A hanging lug carries the outer end of a suspension pin on a mobile robot, and it needs bracing against side forces of about 1.4 kN that act 80 mm above the floor. Sideways from the robot's centre, the lug is an 8 mm plate from 311 to 319 mm, 70 mm wide along the robot, the frame's side wall has its face at 244 mm, and the rail overhead reaches out to 334 mm with its underside 200 mm high. A suspension arm swings between them, from 260 to 280 mm, and rises to 145 mm where the brace crosses it, but higher farther along. The outer skin's inside is at 356 mm; it carries a rubber safety edge from 35 to 63 mm high and needs backing there against knocks. Four per robot, 800 a year.

The lug hangs 120 mm below the rail to the pin. At 70 mm wide and 8 mm thick, it would see 1400 × 120 / 747 = 225 MPa in bending on its own, close to yield for S235. A plate set square to it takes the force edgewise instead.

I cut it from 8 mm S235 by laser and weld it to lug, wall and rail. It bridges the arm with its lower edge at 160 mm, 15 mm above the arm's highest point there, and a 15 mm radius eases the inner corner. Below that, the leg is about 30 mm wide at the top and 44 mm at the foot. It stays under 100 MPa without counting the lug.

The leg's outer edge stands upright at 355 mm up to 63 mm high, 1 mm behind the skin, so a knock on the rubber edge is backed by the frame.

The part in CadQuery (millimetres):

```python
"""Skirt stay. Ties the pivot lug to the side web over the arm, stiffens it sideways, and backs the safety edge where the frame's floor plate is cut away.
Drawn lying flat: x runs outward from the robot's centre, y up from the ground, z through the plate."""

import cadquery as cq

SHELL_W = 715
SKIN = 1.5
SIDE_X = SHELL_W / 2
SKIRT_Z = 35
EDGE_Z = 49
EDGE_H = 28
PLATE_T = 8
RAIL_Z = 200
WEB_X = 240
WEB_FACE = WEB_X + PLATE_T / 2
EAR_X = 334
SHELL_GAP = 1  # between the frame and the inside of the skirt
WHEEL_D = 160
AXLE_Z = WHEEL_D / 2
BOSS_L = 60
BUSH_FLANGE = 3
END_PLAY = 1
FORK = BOSS_L + 2 * BUSH_FLANGE + END_PLAY + PLATE_T  # between the middles of the two plates that carry a pin
LUG_X = WEB_X + FORK


root, tip, foot, lintel = LUG_X - PLATE_T / 2, SIDE_X - SKIN - SHELL_GAP, SKIRT_Z + 3, RAIL_Z - 40
outline = [
    (WEB_FACE, RAIL_Z),
    (WEB_FACE, lintel),
    (root, lintel),
    (root, foot),
    (tip, foot),
    (tip, EDGE_Z + EDGE_H / 2),
    (EAR_X, RAIL_Z),
]

result = (
    cq.Workplane("XY")
    .polyline(outline)
    .close()
    .extrude(PLATE_T)
    .edges("|Z")
    .filter(lambda e: e.Center().y < AXLE_Z)
    .fillet(4)
    .edges("|Z")
    .edges(cq.selectors.NearestToPointSelector((root, lintel, PLATE_T / 2)))
    .fillet(15)
)
```
